A 2 kg gearmotor, 65 mm across and 148 long, drives a roller brush and has to be held by its face above a flat carrier plate. Measured from the carrier's top, the gearbox's face and the middle of the rail below, its shaft lies 38.5 up and 3.5 toward the robot; the face has a 30 mm pilot 2 high and four M5 threads on a 46 circle, at 45 degrees to the upright. The carrier offers two M5 fixings on the shaft's side, 20 from the face, one over the rail's middle and one 39 nearer the robot. Torque peaks at 9 N m either way, in spray, and 400 a year are wanted.

The torque decides this piece more than the weight. Across two foot screws 39 apart, 9 N m pulls one of them with 230 N, while the motor's overhang adds only about 1.4 N m at the bend.

An angle bent from 3 mm 5052 does it. The foot is 57 wide and 30 deep, and points away from the motor, so both its screws can be driven from above before the motor goes on. With 17 mm of lever and only half the foot's width working, 230 N gives about 92 MPa, half the yield.

The upright follows the gearbox as an arc of 30.5 radius, just inside the motor's outline. Its 30.3 hole centres the pilot, which is shorter than the sheet is thick, and four 5.5 holes take the face screws. It is laser-cut, bent once and powder-coated.

The model, in CadQuery:

```python
"""Motor bracket. Stands on the carrier, with the gearbox's face on y = 0 and the rail's middle at x = 0."""

import math
import cadquery as cq

CLEAR = {3: 3.4, 4: 4.5, 5: 5.5, 6: 6.6, 8: 8.5}
WALL = 3
RAIL_X = 431
RAIL_Z = 90
RAIL_H = 40
RAIL_TOP = RAIL_Z + RAIL_H / 2
ROLLER_X, ROLLER_Z = 542, 80  # the brush roller's axis
BRUSH_CENTRES = 135
BRUSH_SLOPE = 32
SHAFT_X = ROLLER_X - BRUSH_CENTRES * math.cos(math.radians(BRUSH_SLOPE))
SHAFT_Z = ROLLER_Z + BRUSH_CENTRES * math.sin(math.radians(BRUSH_SLOPE))
BRUSH_MOTOR_D = 65
MOTOR_FACE = 25
MOTOR_PCD = 46
MOTOR_PILOT = 30
BRACKET_X, BRACKET_FOOT, BRACKET_SCREW_Y, BRACKET_SCREW_X = (382, 439), 30, MOTOR_FACE + 20, (392, RAIL_X)


def polar(r, degrees):
    return r * math.cos(math.radians(degrees)), r * math.sin(math.radians(degrees))


def on_circle(pcd):
    return [polar(pcd / 2, 45 + 90 * k) for k in range(4)]


BRACKET_SCREWS = [(x - RAIL_X, BRACKET_SCREW_Y) for x in BRACKET_SCREW_X]

(back, front), x, z, r = [v - RAIL_X for v in BRACKET_X], SHAFT_X - RAIL_X, SHAFT_Z - RAIL_TOP - WALL, BRUSH_MOTOR_D / 2 - 2

# bent foot, with an inside radius of WALL
foot = (
    cq.Workplane("YZ", origin=(back, 0, 0))
    .moveTo(0, 4 * WALL)
    .lineTo(0, 2 * WALL)
    .tangentArcPoint((2 * WALL, 0), relative=False)
    .lineTo(BRACKET_FOOT, 0)
    .lineTo(BRACKET_FOOT, WALL)
    .lineTo(2 * WALL, WALL)
    .tangentArcPoint((WALL, 2 * WALL), relative=False)
    .lineTo(WALL, 4 * WALL)
    .close()
    .extrude(front - back)
)

# motor plate, with the pilot and the motor's screw holes
rim = [(x + u, z + v) for u, v in (polar(r, a) for a in (-45, 57.5, 160))]
plate = (
    cq.Workplane("XZ")
    .moveTo(*rim[0])
    .threePointArc(rim[1], rim[2])
    .lineTo(back, 5 * WALL)
    .lineTo(back, 4 * WALL)
    .lineTo(front, 4 * WALL)
    .close()
    .pushPoints([(x, z)])
    .circle((MOTOR_PILOT + 0.3) / 2)
    .pushPoints([(x + u, z + v) for u, v in on_circle(MOTOR_PCD)])
    .circle(CLEAR[5] / 2)
    .extrude(-WALL)
)

screw_holes = (
    cq.Workplane("XY")
    .pushPoints([(u, v - MOTOR_FACE) for u, v in BRACKET_SCREWS])
    .circle(CLEAR[5] / 2)
    .extrude(WALL)
)

result = foot.union(plate).cut(screw_holes)
```
